At shoulder height, the two posts of a robot's welded mast need a tie between them. The posts are upright square tubes of 25.4 x 1.9 mm, and their facing sides are 114.6 mm apart. The arms bolt to the posts' outer sides at the same height.

With all the load on one tray end, that arm hangs 184 N at 131 mm outside its post's middle, and turns the post forward with 58 N m. The other arm gives only about 12 N m. The tie has to keep the posts from leaning and from twisting apart.

A cable passes 24 mm behind the posts' middle plane. The mast is welded, then powder-coated and baked. It stays indoors, inside a shell. One per robot, 120 a year.

Bending and twist come together here, which favours a closed section. The posts' own tube, 25.4 x 1.9 mm in S235, has one and lies flush with them in front and behind. It is also one stock size fewer to buy. The piece is simply sawn square to 114.6 mm.

The arm's weight bends it with 184 N x 0.131 m = 24 N m. Over 1,230 mm³ that is 20 MPa. If the whole difference between the arms, 46 N m, went through it as twist, the shear would be 22 MPa.

Welding closes both ends, so the air inside would have no way out when the mast is welded and baked. A 4 mm hole at mid-length goes through the front and rear walls. There it lies at half height, where the vertical bending leaves no stress.

The part in CadQuery (millimetres):

```python
"""Crossbar, drawn standing on its left end: on the mast, z runs level to the robot's right, x points ahead and y up."""

import cadquery as cq

POST = 25.4
POST_WALL = 1.9
POST_X = 70


def square_tube(size, wall, length):
    outer = cq.Workplane("XY").rect(size, size).extrude(length).edges("|Z").fillet(1.5 * wall)
    bore = (
        cq.Workplane("XY")
        .rect(size - 2 * wall, size - 2 * wall)
        .extrude(length)
        .edges("|Z")
        .fillet(0.5 * wall)
    )
    return outer.cut(bore)


CROSSBAR_L = 2 * POST_X - POST

vent = cq.Workplane("YZ", origin=(0, 0, CROSSBAR_L / 2)).circle(2).extrude(POST, both=True)

result = square_tube(POST, POST_WALL, CROSSBAR_L).cut(vent)
```
